Two of these washers grip a hard steel brake star from both sides, so that a robot's motor shaft can slip when the star is caught. They sit on a 30 mm steel hub with two flats 28.4 mm apart and must turn with it, while the star, bored to 30.2 mm, may turn on it. The hub's shoulder, 39 mm across, backs one washer; a wave spring of 30.4 x 38 mm presses on the other with 300 N. Each pair must slip between 1.0 and 2.7 N m, even when grease has crept in, and each washer passes half of that to the hub. A brake pin comes within 23 mm of the axis, and the stack leaves up to 1 mm for each washer. With six in a robot, 12,000 are needed a year.

Friction must stay steady against hard steel, dry or greasy, without the two faces seizing. Phosphor bronze does that, and hard strip also bears the load on the flats. At 12,000 a year a simple blanking tool pays.

The washer is 39 mm across, like the hub's shoulder, and 0.8 mm thick. It touches the star between radii of 15.1 and 19.5 mm, at a pressure of 300 / 478 = 0.63 MPa. The mean radius of 17.4 mm gives 2 × 0.15 × 300 × 0.0174 = 1.57 N m of slip, 1.04 at a friction of 0.10 and 2.6 at 0.25.

The hole is a 30.2 mm circle cut by two flats 28.5 mm apart, 0.1 mm looser than the hub's. At 1.3 N m the flats' ends see about 100 MPa. Both washers are alike, so neither can be fitted in the wrong place.

The model, in OpenSCAD:

```openscad
// Large friction washer.

$fn = 96;

SHOULDER_HEIGHT = 122;
POSE = [-37, -24, 112, -87, 68, 90];  // from the upright arm
LOOSE_FIT = 0.1;
STAR_Z = 3;
WASHER = 0.8;
HUB_FLAT = 0.8;  // two flats key the washers to the hub

bearing_bore = 25;
top = 38;

shaft_r = bearing_bore / 2;
hub_r = shaft_r + 2.5;  // the brake star's seat and the nut's thread
star_bore = 2 * hub_r + 0.2;
clutch_r = shaft_r + 7;  // hub, washers and nut

MOUNT = 776;
eps = 0.01;

module hole() {
    intersection() {
        circle(star_bore / 2);
        square([2 * (hub_r - HUB_FLAT) + LOOSE_FIT, 2 * clutch_r], center = true);
    }
}

module friction_washer() {
    difference() {
        cylinder(r = clutch_r, h = WASHER);
        translate([0, 0, -eps])
            linear_extrude(WASHER + 2 * eps)
                hole();
    }
}

translate([0, 0, MOUNT + SHOULDER_HEIGHT + top + STAR_Z - WASHER])
    rotate([0, 0, -90 + POSE[0]])
        friction_washer();
```
